Two stacked water tanks in a cleaning robot need a seat between the side frames.

Take the seat's upper face as height zero and the drive axle's plane as zero lengthwise, positive to the rear.
- Tanks and water together weigh 47 kg. The lower tank is 338 mm wide and stands from −89 to 188 mm, with edges rounded to 16 mm.
- The side frames' inner faces are 354 mm apart. Each is 4 mm thick and has holes for M5 × 10 screws at −40 and 135 mm, 18 mm above the seat.
- The bulkhead is at −92 mm, the back plate at 192 mm.
- The battery's top is 10 mm below the seat, and the battery slides out sideways through one frame.
- The seat must come out for repair. Spilled water is likely.

Only 10 mm separates tank and battery, so there is no room for ribs underneath. A flat 4 mm S235 plate must do, with both side edges folded upward. Folded down, an edge would block the battery's way out.

The span is about 345 mm. With 461 N spread over it the moment is 461 × 345 / 8 = 19.9 N m. A plate 280 mm long and 4 mm thick has 747 mm³, so the stress is 27 MPa and the sag about 0.8 mm. The battery keeps 6 mm of clearance before that.

The flanges rise 27 mm above the seat and take the four M5 threads. They also hold the tank sideways, with 3.6 mm of play each side. M5 × 10 screws would spoil this: past 4 mm of frame and 4 mm of flange they would stand out 2 mm, and the tank's wall would rub on their ends. So M5 × 8 screws hold the seat. They pass the same holes in the frames, fill the flange's 4 mm of thread and end flush. The whole is 353.2 mm wide, 0.4 mm clear of each frame, so that it drops in before the screws draw it tight. It is laser-cut, folded, drilled 4.2 mm, tapped M5 and powder-coated with the threads plugged.

The part in build123d (millimetres):

```python
"""Shelf. Heights run from the floor: the seat's upper face, zero in the brief, lies at z = 348. y is the brief's lengthwise measure."""

import math
from build123d import *

SIDES = (1, -1)  # the robot's left, then its right
CUT = Mode.SUBTRACT
Z = (0, 0, 1)
FRONT = (0, -1, 0)
FRAME_T = 4
FRAME_X = 177  # inner face of the side frames
BACK_Y = 196
SHELF_Z = 348
SHELF_SCREWS = [(-40, SHELF_Z + 18), (135, SHELF_Z + 18)]  # y, z; for M5 x 8, since longer screws would rub the tank
TANK_Y = (-89, 188)


def tan(a):
    return math.tan(math.radians(a))


def peg(d, origin, way, length, draft=0):
    """A cylinder, or with draft a cone that widens along its way."""
    plane = Plane(origin, z_dir=way)
    return Solid.make_cone(d / 2, d / 2 + length * tan(draft), length, plane) if draft else Solid.make_cylinder(d / 2, length, plane)


def shape(points, r=0):
    """A flat polygon; r rounds its corners (one radius, or one a corner)."""
    with BuildSketch(mode=Mode.PRIVATE) as sk:
        Polygon(*(points if sum(a[0] * b[1] - a[1] * b[0] for a, b in zip(points, points[1:] + points[:1])) > 0 else points[::-1]), align=None)
        for point, radius in zip(points, r if isinstance(r, list) else [r] * len(points)):
            if radius:
                fillet(sk.vertices().sort_by_distance((*point, 0))[0], radius)
    return sk.face()


def athwart(y):
    """The plane at y, with sketch coordinates x and z; it faces the nose."""
    return Plane.XZ.offset(-y)


def strip(points, low, high, radius):
    """The section between two offsets to the left of a polyline whose corners have the radius."""
    sides, radii = [], []
    for by in (low, high):
        ways = [(Vector(b) - Vector(a)).normalized() for a, b in zip(points, points[1:])]
        turns = list(zip(ways[:1] + ways, ways + ways[-1:]))
        sides.append([tuple(Vector(p) + Vector(Z).cross(a + b) * (by / (1 + a.dot(b))))[:2] for p, (a, b) in zip(points, turns)])
        radii.append([0] + [r - math.copysign(1, a.cross(b).Z) * by for r, (a, b) in zip(radius if isinstance(radius, list) else [radius] * len(points), turns[1:-1])] + [0])
    return shape(sides[0] + sides[1][::-1], radii[0] + radii[1][::-1])


def folded(points, t):
    """The section of sheet bent along its middle line, with an inside radius of 1.25 t."""
    return strip(points, -t / 2, t / 2, 1.75 * t)


def side_bores(x, points, d, depth=12):
    return [peg(d, (s * (x + 1), y, z), (-s, 0, 0), depth + 1) for s in SIDES for y, z in points]


def channel(half, web, tip, t):
    """A U section: its outside is 2 x half wide, the web's outer face lies at web and the legs end at tip."""
    middle = web + math.copysign(t / 2, tip - web)
    return folded([(t / 2 - half, tip), (t / 2 - half, middle), (half - t / 2, middle), (half - t / 2, tip)], t)


def cross_plate(web, tip, front, screws):
    """A plate between the side frames, with both edges folded."""
    with BuildPart() as p:
        back = BACK_Y - FRAME_T - 1
        extrude(athwart(back) * channel(FRAME_X - 0.4, web, tip, FRAME_T), back - front, FRONT)
        add(side_bores(FRAME_X, screws, 5, 7), mode=CUT)
    return p.part


with BuildPart() as p:
    add(cross_plate(SHELF_Z - FRAME_T, SHELF_Z + 27, TANK_Y[0], SHELF_SCREWS))

result = p.part
```
